In a coaxial switch to 18 GHz, flat gold-plated bars 1 mm wide slide 0.5 mm up and down in grounded channels, and small pins beside them must stop them turning without disturbing the signal or needing oil for 2 million strokes. Each pin drops into a 1.05 mm drilled hole, full diameter to 3.7 mm below the deck, whose axis is 0.6 mm from the bar's edge. Before the lid goes on, the bar floats up until its top is 0.6 above the deck and must still be held; the lid then covers the pin with a recess 1.2 wide and 1.4 deep. The yearly need is 9600.

The pin stands in the electric field right beside a live bar, so it has to be an insulator of low permittivity that slides dry. PTFE is both. Rod of 1 mm is sawn, then faced and chamfered on the lathe, so the diameter needs no cutting.

At 1 mm it drops into the 1.05 hole by hand and leaves 0.1 between pin and bar on each side. The length is 5 mm in 3.7 + 1.4 = 5.1 of room, so the lid keeps it captive without squeezing it. It stands 1.3 above the deck, or about 1.1 if its end settles into the drill point. Less the chamfer, that still passes the floating bar's top at 0.6.

Both ends have the same 0.3 chamfer, which finds the hole and the recess, and the pin can go in either way up.

The model, in FreeCAD:

```python
"""Guide pin."""

import FreeCAD as App
import Part
from FreeCAD import Vector

LEAD_IN = 0.3  # chamfer where one piece enters another
GUIDE_D = 1
GUIDE_L = 5


def rim(part, z):
    """The outer edge of a round piece at that height."""
    circles = [e for e in part.Edges
               if isinstance(e.Curve, Part.Circle) and abs(e.CenterOfMass.z - z) < 0.001]
    return max(circles, key=lambda e: e.Curve.Radius)


pin = Part.makeCylinder(GUIDE_D / 2, GUIDE_L)
pin = pin.makeChamfer(LEAD_IN, [rim(pin, 0), rim(pin, GUIDE_L)])

result = pin
Part.show(result)
```
